We need the insulating body of a 400 V, 300 A cable terminal, 6,000 a year, finger-safe indoors, for two sleeved M8 lugs with palms to 20 mm, cabled from below and pulled with 351 N, either down 18 mm before the panel or forward at the lug. From the 1.5 mm steel panel's face and the middle of its 45.6 × 31.4 mm cut-out, M4 threads lie at ±29 mm; the copper conductor has a 45 × 3 mm upright pad, front face 9 mm out and top 11 mm up, with nuts 12.7 mm across and 5.5 mm deep behind it at ±11.2 mm, 1 mm up, and a 40 × 3 mm tongue running back, its top 9 mm down. Two 19.6 mm covers swing 229° on 2 mm pins 25.5 mm out and 14 mm up, neighbouring terminals sit 65 mm aside and 36 mm higher or lower, and the body must shift 0.7 mm vertically before tightening.

The cable's pull must reach the panel without loosening the copper, so the body is injection moulded round the conductor. Glass-filled, flame-retardant PBT gives stiffness and insulation. The pad runs through the middle barrier and about 1 mm into each side wall, which keeps it from turning under a spanner. Its face stands 1 mm proud of the plastic round it, so the lug bears on copper only.

Two bays 20.4 mm wide take the lugs, each under a sunk roof 2 mm thick.

The body is 70 mm wide, so neighbours 65 mm aside overlap by 5 mm. A height of 34 mm leaves 2 mm between them.

A downward pull tips the body about its lower edge, 17 mm under the screws: 351 × 18 / 17 = 372 N, shared by two M4. Their 5.5 mm holes allow the 0.7 mm shift.

A collar 8 mm deep lines the cut-out and ends 6.5 mm behind the 1.5 mm panel, which keeps the live tongue away from the steel edge.

The part in build123d (millimetres):

```python
"""Terminal base. Two roofed bays between three barriers; the cables enter from below. It is moulded round its conductor, and parts at the back face, y = 0."""

import math
from build123d import *

SIDES = (-1, 1)
UP = (0, 0, 1)
FRONT = (0, -1, 0)
STANDING = (Align.CENTER, Align.CENTER, Align.MIN)
HANGING = (Align.CENTER, Align.CENTER, Align.MAX)
CLINCH = {3: (4.2, 6.3, 1.5), 4: (5.4, 7.9, 2), 5: (6.4, 8.7, 2), 6: (8.7, 11, 4), 8: (10.5, 12.7, 5.5)}  # hole, body, height
T = 1.5  # sheet; its cut edges are brushed, and drawn square
R = 1.5  # inside bend radius
BASE_W, BASE_H, BASE_D = 70, 34, 28
BASE_BACK, BASE_WALL, DRAFT = 3, 2.5, 0.5
BASE_SCREW_X, BASE_FOOT = 29, 13
BASE_HOLE, BASE_BOSS, END_CORE_X = 5.5, 1.3, 24.5  # a fixing hole, the wall round it, and where the hollow about it begins
BASE_ROOT, RIB_ROOT = 0.7, 0.5  # radii of inside corners, and at the foot of ribs and cores
NOTCH_X, NOTCH_H = 23, 16
POLE_PITCH, BAY_W = 22.4, 20.4  # for an M8 lug with a palm to 20: DIN 46235 for 50 mm2, narrow-palm switchgear lugs to 95 mm2
POLE_X = (-POLE_PITCH / 2, POLE_PITCH / 2)
BAY_TOP, GUARD_T, RECESS_X = 12, 2, 19.75  # a sunk roof keeps fingers out of each bay
STUD_Z = 1
SEAT_W, SEAT_LOW, SEAT_HIGH, SEAT_STEP = 45, -6, 11, 1  # the pad runs through the middle barrier and into both side walls
SEAT_PROUD, TONGUE_COVER = 1, 2  # the pad stands clear of its plinth; plastic over the tongue
COLLAR_W, COLLAR_H, COLLAR_D, COLLAR_WALL = 45, 29.4, 8, 1.6
TONGUE_W, TONGUE_T, TONGUE_END, TONGUE_BOLT_Y, TONGUE_HOLE = 40, 3, 44, 34, 8  # its two M6 bolts have 1 of play each way
TONGUE_TOP = SEAT_LOW - TONGUE_T
SEAT_Y = -BASE_BACK - 2 * TONGUE_T
FLAP_W = 19.6
FLAP_T = 2
FLAP_BARREL = 3
HINGE_Y, HINGE_Z = -25.5, BASE_H / 2 - FLAP_BARREL
FLAP_BACK = HINGE_Y - FLAP_BARREL + FLAP_T
FLAP_L, FLAP_PLAY = BASE_H - FLAP_BARREL, 0.4
FLAP_LEAN = math.asin(-HINGE_Y / math.hypot(FLAP_L, FLAP_BARREL)) - math.atan(FLAP_BARREL / FLAP_L)  # past upright, with its edge on the panel
PIN_D, PIN_L, PIN_IN, PIN_WAY = 2, 22, 2, 2.5  # a wider hole leads to its seat
CUT_PLAY = 0.6  # over what passes through the panel


def at(x=0, y=0, z=0, way=UP):
    """A place whose z axis points along way."""
    return Location(Plane((x, y, z), x_dir=(0, 1, 0) if way[0] else (1, 0, 0), z_dir=way))


def across(y):
    """The plane at y, with x to the right and z up; it looks to the front."""
    return Plane.XZ.offset(-y)


def folded(plane, path, thick=T, radius=R):
    """Section of a folded sheet. The path is one face; the metal lies to its left."""
    points = [Vector(p) for p in path]
    ways = [(b - a).normalized() for a, b in zip(points, points[1:])]
    lefts = [Vector(-w.Y, w.X) for w in ways]
    others = [p + (a + b) * (thick / (1 + a.dot(b))) for p, a, b in zip(points, lefts[:1] + lefts, lefts + lefts[-1:])]
    with BuildSketch(plane) as section:
        Polygon(*points, *reversed(others), align=None)
        for k in range(1, len(ways)):
            inner, outer = (others[k], points[k]) if ways[k - 1].cross(ways[k]).Z > 0 else (points[k], others[k])
            fillet(section.vertices().sort_by_distance(inner)[0], radius)
            fillet(section.vertices().sort_by_distance(outer)[0], radius + thick)
    return section.sketch


def patch(plane, u0, u1, v0, v1, radius=0):
    """A rectangle between two pairs of edges."""
    with BuildSketch(plane) as sketch:
        with Locations(((u0 + u1) / 2, (v0 + v1) / 2)):
            Rectangle(abs(u1 - u0), abs(v1 - v0))
        if radius:
            fillet(sketch.vertices(), radius)
    return sketch.sketch


def pierce(places, d, depth=T):
    """Holes from the face at each place into the metal."""
    with Locations(*places):
        Cylinder(d / 2, depth, align=HANGING, mode=Mode.SUBTRACT)


def core_pin(place, size, deep):
    """What a drafted core with rounded edges takes out of a moulding, along the place's axis."""
    with BuildPart() as core:
        with BuildSketch(Plane(place)):
            RectangleRounded(*size, BASE_ROOT)
        extrude(amount=deep, taper=DRAFT)
        fillet(core.faces().sort_by(place.z_axis)[-1].edges(), RIB_ROOT)
    return core.part


def cover_room():
    """What the middle barrier and the roofs give up to the covers: its face stops them shut, and its slope clears them open."""
    face, room = FLAP_BACK - HINGE_Y, FLAP_BARREL + FLAP_PLAY
    cos, sin = math.cos(FLAP_LEAN), math.sin(FLAP_LEAN)
    slope = (face, (face * cos - room) / sin), (room * (1 + sin) / cos, room)
    with BuildPart() as nose:
        with BuildSketch(Plane.YZ):
            with Locations((HINGE_Y, HINGE_Z)):
                Polygon((face, -BASE_H), *slope, (-room, room), (-room, -BASE_H), align=None)
        extrude(amount=BASE_W, both=True)
        extrude(patch(across(-BASE_BACK), -RECESS_X, RECESS_X, -BASE_H, BASE_H), BASE_D, taper=-DRAFT, mode=Mode.INTERSECT)
    return nose.part


def end_core():
    """The hollow behind the right foot and its two corner blocks, with a rib left standing round the fixing hole."""
    inner, outer, top = END_CORE_X, BASE_W / 2 - BASE_WALL, BASE_H / 2 - BASE_WALL
    web = NOTCH_H / 2 + BASE_WALL
    with BuildPart() as core:
        extrude(patch(across(0), inner, outer, -top, top), BASE_D - BASE_WALL, taper=DRAFT)
        extrude(patch(across(BASE_WALL - BASE_FOOT), 0, BASE_W, -web, web), BASE_D, taper=-DRAFT, mode=Mode.SUBTRACT)
        fillet(core.edges().filter_by_position(Axis.Y, -BASE_D, -BASE_ROOT), BASE_ROOT)
        with BuildSketch(across(0)):
            Rectangle(BASE_W, BASE_HOLE + 2 * BASE_BOSS)
        extrude(amount=BASE_FOOT, taper=-DRAFT, mode=Mode.SUBTRACT)
    return core.part


def pin_way():
    """A hinge pin's seat under z = 0, and the drafted hole that leads to it from the end of the base."""
    long = BASE_W / 2 - PIN_IN - PIN_L
    with BuildPart() as way:
        Cylinder(PIN_D / 2, PIN_IN + PIN_L - FLAP_W, align=HANGING)
        Cone(PIN_WAY / 2, PIN_WAY / 2 + long * math.tan(math.radians(2 * DRAFT)), long, align=STANDING)
    return way.part


def make_terminal_conductor():
    """An upright pad with a clinched M8 nut for each lug, and a narrower tongue that leaves the base through its collar and is bolted to the bar."""
    under, step = TONGUE_TOP - TONGUE_T, SEAT_LOW + SEAT_STEP
    half = [(TONGUE_W / 2, step), (SEAT_W / 2, step + SEAT_STEP), (SEAT_W / 2, SEAT_HIGH)]
    with BuildPart() as conductor:
        extrude(folded(Plane.YZ, [(SEAT_Y, step), (SEAT_Y, under), (TONGUE_END, under)], TONGUE_T, TONGUE_T), TONGUE_W / 2, both=True)
        with BuildSketch(across(SEAT_Y + TONGUE_T)):
            Polygon(*half, *[(-x, z) for x, z in reversed(half)], align=None)
        extrude(amount=TONGUE_T)
        pierce([at(x, SEAT_Y, STUD_Z, FRONT) for x in POLE_X], CLINCH[8][0], TONGUE_T)
        pierce([at(x, TONGUE_BOLT_Y, TONGUE_TOP) for x in POLE_X], TONGUE_HOLE, TONGUE_T)
    return conductor.part


core, way, room, conductor = end_core(), pin_way(), cover_room(), make_terminal_conductor()
low, high, plinth = TONGUE_TOP + TONGUE_COVER, COLLAR_H / 2 - COLLAR_WALL, 2 * TONGUE_T - SEAT_PROUD
pad_back = SEAT_Y + TONGUE_T
hollow = core_pin(at(0, COLLAR_D, (low + high) / 2, FRONT), (COLLAR_W - 2 * COLLAR_WALL, high - low), COLLAR_D - pad_back - BASE_WALL)
with BuildPart() as base:
    with BuildSketch(across(0)):
        Rectangle(BASE_W, BASE_H)
    extrude(amount=BASE_D, taper=DRAFT)
    for s in SIDES:
        extrude(patch(across(-BASE_FOOT), s * NOTCH_X, s * BASE_W, -NOTCH_H / 2, NOTCH_H / 2), BASE_D, taper=-DRAFT, mode=Mode.SUBTRACT)
        fillet(base.edges(Select.LAST).group_by(Axis.Y)[-1].sort_by_distance((0, 0, 0))[:-1], BASE_ROOT)
    with BuildSketch(across(-BASE_BACK)):
        with Locations(*[(x, BAY_TOP) for x in POLE_X]):
            RectangleRounded(BAY_W, BASE_H, RIB_ROOT, align=(Align.CENTER, Align.MAX))
    extrude(amount=BASE_D, taper=-DRAFT, mode=Mode.SUBTRACT)
    for s in SIDES:
        recess = patch(across(-BASE_BACK), s * (POLE_PITCH - BAY_W) / 2, s * RECESS_X, BAY_TOP + GUARD_T, BASE_H, RIB_ROOT)
        extrude(recess, BASE_D, taper=-DRAFT, mode=Mode.SUBTRACT)
    add(room, mode=Mode.SUBTRACT)
    # plinth behind the conductor's pad and bend
    with BuildSketch(Plane.YZ):
        with Locations((-BASE_BACK, SEAT_LOW)):
            Circle(plinth)
            Rectangle(plinth, plinth, align=Align.MAX, mode=Mode.INTERSECT)
            Rectangle(plinth, BAY_TOP + GUARD_T / 2 - SEAT_LOW, align=(Align.MAX, Align.MIN))
    extrude(amount=NOTCH_X, both=True)
    # collar that lines the panel's cut-out, with room for the lug nuts
    with BuildSketch(across(0)):
        Rectangle(COLLAR_W, COLLAR_H)
    extrude(amount=-COLLAR_D, taper=DRAFT)
    add([hollow, conductor], mode=Mode.SUBTRACT)
    pierce([at(x, SEAT_Y, STUD_Z, FRONT) for x in POLE_X], CLINCH[8][0], TONGUE_T)
    with BuildSketch(across(pad_back)):
        with Locations(*[(x, STUD_Z) for x in POLE_X]):
            Circle((CLINCH[8][1] + CUT_PLAY) / 2)
    extrude(amount=-BASE_WALL, taper=-DRAFT, mode=Mode.SUBTRACT)
    add([core, core.rotate(Axis.Y, 180)], mode=Mode.SUBTRACT)
    with BuildSketch(across(-BASE_FOOT)):
        with GridLocations(2 * BASE_SCREW_X, 0, 2, 1):
            Circle(BASE_HOLE / 2)
    extrude(amount=-BASE_FOOT, taper=-DRAFT, mode=Mode.SUBTRACT)
    with Locations(*[at(s * (PIN_IN + PIN_L), HINGE_Y, HINGE_Z, (s, 0, 0)) for s in SIDES]):
        add(way, mode=Mode.SUBTRACT)

result = base.part
```
